- Closes the sensor pod at the front of a wheelchair's left armrest, under a mast with camera and screen.
- Datum: front end of the armrest tube (30 x 20 mm, 2 mm wall), on its axis; x to the rear, y inboard, z up.
- The pod's tub has its rim at z = 10.2. Outline: x = -122 to 66, 56 mm wide, corner radii 24 mm in front and 10 mm behind.
- Four 2.9 mm thread-forming screws come up through the tub at x = -72 and 34, y = ±21.
- Mast foot: underside at z = 21, two M5 bolts at x = 14 and 50. They run down through tube and tub; the tube's top wall has 14 mm holes there.
- Two 3.5 mm leads enter near x = -58, y = 10, through a grommet for a 12 mm hole in a 2 mm wall, with a bore of 8 mm. An unsealed USB hub lies right below it, on the tub's floor.
- Load: 8.6 N m from a hand pushing the mast.
- Light rain. 100 a year; no mould budget.

The mast's bolts decide this part. Clamped straight through a hollow lid and a box tube, they would crush both. Two 13 mm pillars therefore hang from the lid, pass through the tube's 14 mm holes and stand on the inside of its lower wall at z = -8. The clamping force runs down the pillars. Bolts 36 mm apart turn the 8.6 N m of a fore-and-aft push into about 240 N.

Long pillars under a thin shell would need a deep mould, and 100 a year with no mould budget doesn't allow one. Printed PA12 makes them without draft.

The shell is 2.5 mm thick, with its upper edge rounded by 6 mm. Four 7.6 mm pillars take the thread-forming screws in 2.3 mm pilot holes, 8 mm deep, which stay closed at the top. Round the lead hole the wall is sunk by 0.5 mm, so that the grommet finds its 2 mm.

Light rain must stay off the USB hub. A rim that met the tub bare would let water creep in, so the lid's rim ends at z = 11.2, 1 mm above the tub's. A closed-cell foam strip 3 mm wide and 1.5 mm thick, stuck to the tub's rim, fills the gap. The screw pillars still end at z = 10.2, where they stand on the tub, so the strip is squeezed by a third and no more. At the rear it crosses the armrest tube, whose top lies 0.2 mm lower, and is still squeezed by 0.3 mm.

The two leads fill only 19 of the 50 mm² in the grommet's bore. At assembly the bore is filled round them with neutral-cure silicone sealant, which gives off no acid to attack the hub's contacts. The same sealant closes the gaps beside the tube's rounded upper edges, which the strip doesn't reach.

CAD program (FreeCAD, mm):

```python
"""Sensor lid. The origin lies on the armrest tube's axis, 250 mm behind the tube's front end; x to the rear, y inboard, z up."""

import math
import FreeCAD as App
import Part
from FreeCAD import Vector

SIDES = (-1, 1)
EZ = Vector(0, 0, 1)
CLEAR = {3: 3.4, 4: 4.5, 5: 5.5, 6: 6.6}
PILOT = {2.9: 2.3}  # for thread-forming screws
GROMMET_HOLE = 12

THIN_WALL = 2
BEAM_H = 20
BEAM_Z = 642
BEAM_POD_X = (-236, -200)
POD_W = 56
POD_WALL = 2.5
POD_REAR = -184
POD_SPLIT = 652.2
POD_TOP = 663
POD_FRONT = -372
POD_SCREWS = (-322, -216)
POD_SCREW_Y = 21
POD_FOAM = (3, 1.5)
POD_FOAM_FITTED = 1
MAST_X = -282

split, top = POD_SPLIT - BEAM_Z, POD_TOP - BEAM_Z


def pod_plan(inset):
    """The pod's outline at the split, inset from its skin."""
    front, rear, side = POD_FRONT + inset, POD_REAR - inset, POD_W / 2 - inset
    r_front, r_rear = 24 - inset, 10 - inset
    corners = [
        (front + r_front, -side + r_front, r_front, 180),
        (rear - r_rear, -side + r_rear, r_rear, 270),
        (rear - r_rear, side - r_rear, r_rear, 0),
        (front + r_front, side - r_front, r_front, 90),
    ]
    arcs = []
    for x, y, r, start in corners:
        angles = [math.radians(start + a) for a in (0, 45, 90)]
        arcs.append([Vector(x + r * math.cos(a), y + r * math.sin(a), split) for a in angles])
    edges = []
    for i, points in enumerate(arcs):
        edges.append(Part.Arc(*points).toShape())
        edges.append(Part.LineSegment(points[2], arcs[(i + 1) % 4][0]).toShape())
    return Part.Face(Part.Wire(edges))


def pod_body(inset):
    """The pod above the split, inset from its skin: round at the nose, with a flat top."""
    height = top - inset - split
    body = pod_plan(inset).extrude(EZ * height)
    rim = [e for e in body.Edges if e.CenterOfMass.z > top - inset - 0.01]
    return body.makeFillet(6 - inset, rim)


def pod_screws():
    return [(x, side * POD_SCREW_Y) for x in POD_SCREWS for side in SIDES]


LID_HOLE = (MAST_X - 26, 10)  # for the leads of camera and screen

# the screw bosses stay standing in the cavity
bosses = [Part.makeCylinder(3.8, top - split, Vector(x, y, split)) for x, y in pod_screws()]
cavity = pod_body(POD_WALL).cut(bosses)
lid = pod_body(0).cut(cavity)

# room for the foam strip
foam = pod_plan(-1).extrude(EZ * POD_FOAM_FITTED)
foam = foam.cut(pod_plan(POD_FOAM[0]).extrude(EZ * POD_FOAM_FITTED))
lid = lid.cut(foam)

# the mast's bolts clamp through these pillars
pillar_h = top - 1 + BEAM_H / 2 - THIN_WALL
pillars = [Part.makeCylinder(6.5, pillar_h, Vector(x, 0, top - 1 - pillar_h)) for x in BEAM_POD_X]
lid = lid.fuse(pillars).removeSplitter()

holes = [Part.makeCylinder(PILOT[2.9] / 2, 8, Vector(x, y, split)) for x, y in pod_screws()]
holes += [Part.makeCylinder(CLEAR[5] / 2, 40, Vector(x, 0, top), -EZ) for x in BEAM_POD_X]
holes.append(Part.makeCylinder(GROMMET_HOLE / 2, 5, Vector(*LID_HOLE, top), -EZ))
holes.append(Part.makeCylinder((GROMMET_HOLE + 5) / 2, POD_WALL - THIN_WALL, Vector(*LID_HOLE, top), -EZ))
for h in holes:
    lid = lid.cut(h)

result = lid
Part.show(result)
```
